Inside the plastic hand lever of a switch we need a stiff core that takes the hand's push to the drive sleeve. The hand may push with 120 N, 112 mm along the lever, in the direction of turning.

Datum: sleeve axis and the lever's shoulder. The sleeve's bore is round, 22.36 mm, down to 10.8 mm. From 21.8 mm it has four lobes, in line with the lever and square to it, each with a 3.08 mm radius centred 7.5 mm from the axis; these take the torque. A screw head blocks the bore from 35.5 mm. The lever's middle plane crosses the axis 5.6 mm outside the shoulder and leans 11.8 degrees outward from square. Round the axis the lever has a 26.6 mm round hub, which reaches down to the shoulder and narrows to the shank by 20 mm along. Its shank is 15 mm wide and 8.6 thick from 20 to 66 mm along, and the grip beyond is larger. The core must stay inside it. 50,000 a year, indoors.

One bent strip can be both the driving tang and the arm, which makes this a stamping with a single bend of 78.2 degrees. I use 4.76 mm S355.

The tang is 18.2 mm wide, so its two edges sit in opposite lobes with about 0.2 mm of play. It reaches 34 mm deep, 1.5 short of the screw head, and its nose narrows to 15 mm to find the lobes. The worst torque is 120 N × 0.11 m = 13.2 Nm. In torsion that gives 13,200 / (0.28 × 18.2 × 4.76²) = 114 MPa.

Past the bend the strip tapers to 10.5 mm, which leaves plastic on both sides in the 15 mm shank. Bending is worst where the taper ends, 21 mm from the axis: 120 × 91 / (4.76 × 10.5² / 6) = 125 MPa. Both are well below the yield of S355. The arm ends 88 mm along, inside the grip. A 7 mm bend radius, 1.5 thicknesses, avoids cracks.

The model, in build123d:

```python
"""Lever core. The sleeve's axis runs along Y at X 0, Z 2.38, with the lever's shoulder at Y -4.15; the tang points to -Y into the sleeve, and the arm rises toward +Z."""

from math import radians, tan
from build123d import *

LEAN = 11.8
STEEL_T, STEEL_BEND_R, TANG_W, TANG_L, ARM_W, ARM_L = 4.76, 7, 18.2, 32, 10.5, 88  # each edge of the tang has 0.2 of play in its lobe
TANG_TIP, TANG_NOSE, ARM_FROM = 15, 3, (2, 13)


def both_sides(half):
    """The corners (x, y, radius) of an outline, from those of its +X half."""
    return half + [(-x, y, r) for x, y, r in reversed(half)]


def outline(corners):
    with BuildSketch() as sketch:
        with BuildLine():
            FilletPolyline([c[:2] for c in corners], radius=[c[2] for c in corners], close=True)
        make_face()
    return sketch.sketch


def k_factor(radius, t):
    return 0.38 if radius <= t else 0.43 if radius <= 3 * t else 0.5


def allowance(angle, radius, t):
    return radians(angle) * (radius + k_factor(radius, t) * t)


def folded(flat, y, angle, radius, t):
    """The flat piece with all beyond the bend line at y folded up."""
    half = allowance(angle, radius, t) / 2
    base = flat.split(Plane((0, y - half, 0), z_dir=(0, -1, 0)))
    flange = flat.split(Plane((0, y + half, 0), z_dir=(0, 1, 0)))
    hinge = Axis((0, y - half, t + radius), (1, 0, 0))
    knee = Solid.revolve(base.faces().sort_by(Axis.Y)[-1], angle, hinge)
    return base + knee + (Pos(0, -2 * half) * flange).rotate(hinge, angle)


STEEL_BEND = (0, 90 - LEAN, STEEL_BEND_R, STEEL_T)
STEEL_KNEE = allowance(*STEEL_BEND[1:]) / 2
STEEL_SETBACK = (STEEL_BEND_R + STEEL_T / 2) * tan(radians(90 - LEAN) / 2)
STEEL_HALF = [(TANG_TIP / 2, -STEEL_KNEE - TANG_L, 2.5), (TANG_W / 2, TANG_NOSE - STEEL_KNEE - TANG_L, 5), (TANG_W / 2, STEEL_KNEE + ARM_FROM[0], 3),
              (ARM_W / 2, STEEL_KNEE + ARM_FROM[1], 8), (ARM_W / 2, STEEL_KNEE + ARM_L - STEEL_SETBACK, 2.5)]

with BuildPart() as flat:
    extrude(outline(both_sides(STEEL_HALF)), STEEL_T)

result = folded(flat.part, *STEEL_BEND)
```
